- Drives the gear train of a small servo from its motor.
- Datum: the motor's front face.
- Shaft: 1.5 mm steel, ending at height 3.8, with a straight knurl of 1.54 mm over its last 2 mm.
- Mate: 49-tooth acetal wheel, module 0.3, 20°, shift −0.35, at height 2.3 to 3.5, axis 9.0 mm away.
- The motor goes in with the pinion already fitted, through a 5.05 mm hole. A fixed ceiling lies at 4.1, and the motor's front boss ends at 1.0.
- Ratio 49:11.
- Load: 5.1 mN·m at stall, either way; 12,000 rpm unloaded, greased.
- 30,000 a year, fitted with a small hand press.

Eleven teeth at module 0.3 give the ratio and the 9.0 mm centres. At 20° an 11-tooth pinion would be undercut, so the profile is shifted out by 0.35 modules, about what (17 − 11) / 17 asks for. The tips come to 4.06 mm, which passes the 5.05 mm hole.

The pinion is pressed on a knurl, and only 0.63 mm of metal is left between bore and tooth root. Brass takes that press fit without creeping loose, as a plastic would when warm. It also turns and hobs quickly. The blank is turned and drilled, reamed to 1.5 mm, and hobbed on its bore so that the teeth run true to the shaft.

The pinion is 1.7 mm long, against the wheel's 1.2 mm, so small errors in height do not shorten the mesh. A 0.15 mm chamfer at the bore's lower end starts it on the shaft.

The model, in CadQuery:

```python
"""Motor pinion. Brass, hobbed; the origin lies in its lower end, 2.1 above the motor's front face.

MOTOR_PINION_Z is counted from the servo's base, 20.6 below that face.
"""

import cadquery as cq
from math import acos, cos, hypot, radians, sin, tan, pi

# 3 N and 28 MPa at stall
MODULE = 0.3
PINION = 11
ANGLE = 20
SHIFT = 0.35
THINNING = 0.1
ROOM = 0.25
TIP_TRIM = 0.08  # modules off each pinion's tip

PIN_CHAMFER = 0.15
MOTOR_PINION_Z = (22.7, 24.4)
MOTOR_SHAFT_D = 1.5

alpha, pitch, step = radians(ANGLE), MODULE * PINION / 2, 360 / PINION
depth = 1 - SHIFT  # how far the mate's tips reach under the pitch circle, in modules
base = pitch * cos(alpha)
tip = MODULE * (PINION / 2 + 1 + SHIFT - TIP_TRIM)
root = pitch - MODULE * (depth + ROOM)
foot = hypot(base, max(pitch * sin(alpha) - MODULE * depth / sin(alpha), 0))  # the involute ends here, and a full round joins the flanks
middle_r = foot + 0.4 * (tip - foot)
thickness = MODULE * (pi / 2 + 2 * SHIFT * tan(alpha) - THINNING)


def polar(r, degrees):
    return (r * cos(radians(degrees)), r * sin(radians(degrees)))


def point(r, middle, side):
    roll = acos(min(base / r, 1))
    half = thickness / (2 * pitch) + tan(alpha) - alpha - tan(roll) + roll
    return polar(r, middle + side * half * 180 / pi)


width = MOTOR_PINION_Z[1] - MOTOR_PINION_Z[0]

outline = cq.Workplane("XY").moveTo(*point(foot, 0, -1))
for k in range(PINION):
    a = step * k
    outline = (
        outline.threePointArc(point(middle_r, a, -1), point(tip, a, -1))
        .threePointArc(polar(tip, a), point(tip, a, 1))
        .threePointArc(point(middle_r, a, 1), point(foot, a, 1))
        .threePointArc(polar(root, a + step / 2), point(foot, a + step, -1))
    )
pinion = outline.close().extrude(width)

# The shaft's bore, with a lead-in at its mouth
r = MOTOR_SHAFT_D / 2
socket = (
    cq.Workplane("XZ")
    .polyline([(0, 0), (r + PIN_CHAMFER, 0), (r, PIN_CHAMFER), (r, width), (0, width)])
    .close()
    .revolve(360, (0, 0), (0, 1))
)

result = pinion.cut(socket)
```
